The turret is a raised cover on a patrol robot's deck. It keeps rain off the fuses and plugs round the mast's foot. 60 a year; no hardened tools.

Datum: the mast's centre, on the deck.

- Mast: 80 mm square, upright.
- Deck hatch to cover: 250 mm wide, from 102 mm ahead to 338 behind. The deck is flat to 375 mm behind; an antenna foot stands 211 mm to the left.
- Foam on the deck, 3.5 mm high when squeezed.
- Four posts at ±110 mm, 37 ahead and 223 behind, end 127.2 mm up. An 11 mm spigot on each leaves 3.8 mm for the cover under a metal spacer.
- A smaller cap stands on top: 324 mm wide, from 90 ahead to 277 behind.
- Rear service door: clear opening 250 × 84 mm; six 8 mm sleeves, 130 mm apart in two rows 105 mm apart.
- A 90 mm telephone and Wi-Fi aerial sits under the top.
- Sun and rain.

The aerial rules out metal, and 60 a year rules out moulding. ASA sheet stands the sun and can be drawn over a wooden plug. Sloping walls let it off the plug: about 17° at the sides, 32° in front and 30° behind. Edges have 8 mm radii.

The foot is 416 mm wide and 546 mm long, so it stands well outside the hatch and 3 mm clear of the antenna's foot. The top is 336 × 390 mm and carries the cap's rim.

The wall is 3.4 mm. In the posts' 3.8 mm gap that leaves 0.4 mm, so no screw clamps the plastic. The post holes are 11.5 mm, 0.25 mm clear of each spigot all round. Over the 341 mm between opposite posts that lets the turret grow through a rise of about 19 K; beyond that the posts, which are slim and 225 mm long, must bend a little: about 0.3 mm each at a rise of 40 K.

The mast's opening is 86 mm square: 3 mm all round for the scatter of forming and of the welded frame. The doorway is trimmed in the sloping back, where a hand and an eye reach the fuses from behind. Its corners have 12 mm radii.

The model, in OpenSCAD:

```openscad
// Turret.
//
// The brief's datum, the mast's centre on the deck, lies at (0, 117, 655) here; ahead is -y, left is +x and up is +z.

$fn = 96;
eps = 0.1;

SIDES = [1, -1];  // left, right
FOAM_SQUEEZED = 0.7;
DECK_Z = 655;
COVER_HOLE = 11.5;
DOOR_SLEEVE_HOLE = 8.5;
// half width, front, rear
TURRET_FOOT = [208, -61, 485];
TURRET_TOP = [168, 20, 410];
TURRET_Z = 786;
TURRET_T = 3.4;
COVER_R = 8;
GASKET_T = 5;
DOORWAY = [250, 84];
DOORWAY_R = 12;
DOOR_V = 74;
DOOR_SCREWS = [for (x = [-130, 0, 130], s = SIDES) [x, s * 52.5]];
TURRET_POSTS = [for (y = [80, 340], s = SIDES) [s * 110, y]];
MAST = 80;
MAST_R = 4;
MAST_Y = 117;
MAST_HOLE = MAST + 6;  // room for the scatter of forming and welding

TURRET_FOOT_Z = DECK_Z + FOAM_SQUEEZED * GASKET_T;
DOOR_LEAN = atan2(TURRET_FOOT[2] - TURRET_TOP[2], TURRET_Z - TURRET_FOOT_Z);

// Round holes that go down from z = 0.
module bore(points, d, depth) {
    for (p = points)
        translate([p[0], p[1], -depth])
            cylinder(d = d, h = depth + eps);
}

module rounded_rectangle(size, r) {
    offset(r = r)
        square([size[0] - 2 * r, size[1] - 2 * r], center = true);
}

// Places children on the door's plane, with z out of the rear wall.
module on_door() {
    translate([0, TURRET_FOOT[2], TURRET_FOOT_Z])
        rotate([0, 0, 180])
            rotate([90 - DOOR_LEAN, 0, 0])
                translate([0, DOOR_V, 0])
                    children();
}

// Where a sloped wall stands at height z, moved horizontally so that
// it lies a distance d from the wall, measured square to it.
function wall_at(foot, top, z0, z1, z, d) =
    foot + (top - foot) * (z - z0) / (z1 - z0)
    + d * norm([z1 - z0, top - foot]) / (z1 - z0);

// The solid within a sloped four-sided cover, or within its wall.
module cover_form(foot, top, z0, z1, inset = 0, below = 0) {
    margin = 50;
    intersection() {
        // The rounded edges run on past the foot, which is cut flat.
        hull()
            for (z = [z0 - below - 3 * COVER_R, z1 - COVER_R], s = SIDES) {
                x = wall_at(foot[0], top[0], z0, z1, z, -COVER_R);
                front = wall_at(foot[1], top[1], z0, z1, z, COVER_R);
                rear = wall_at(foot[2], top[2], z0, z1, z, -COVER_R);
                for (y = [front, rear])
                    translate([s * x, y, z])
                        sphere(r = COVER_R - inset);
            }
        translate([-foot[0] - margin, foot[1] - margin, z0 - below])
            cube([2 * (foot[0] + margin),
                  foot[2] - foot[1] + 2 * margin,
                  z1 - z0 + below + margin]);
    }
}

module mast_opening() {
    translate([0, MAST_Y])
        rounded_rectangle([MAST_HOLE, MAST_HOLE], MAST_R + 0.5);
}

module cover(foot, top, z0, z1, thickness) {
    difference() {
        cover_form(foot, top, z0, z1);
        cover_form(foot, top, z0, z1, thickness, 5);
        translate([0, 0, z1 - 2 * thickness])
            linear_extrude(height = 2 * thickness + eps)
                mast_opening();
        translate([0, 0, z1])
            bore(TURRET_POSTS, COVER_HOLE, 2 * thickness);
    }
}

module turret() {
    difference() {
        cover(TURRET_FOOT, TURRET_TOP, TURRET_FOOT_Z, TURRET_Z, TURRET_T);
        on_door() {
            translate([0, 0, -TURRET_T - 1])
                linear_extrude(height = TURRET_T + 1 + eps)
                    rounded_rectangle(DOORWAY, DOORWAY_R);
            bore(DOOR_SCREWS, DOOR_SLEEVE_HOLE, TURRET_T + 1);
        }
    }
}

turret();
```
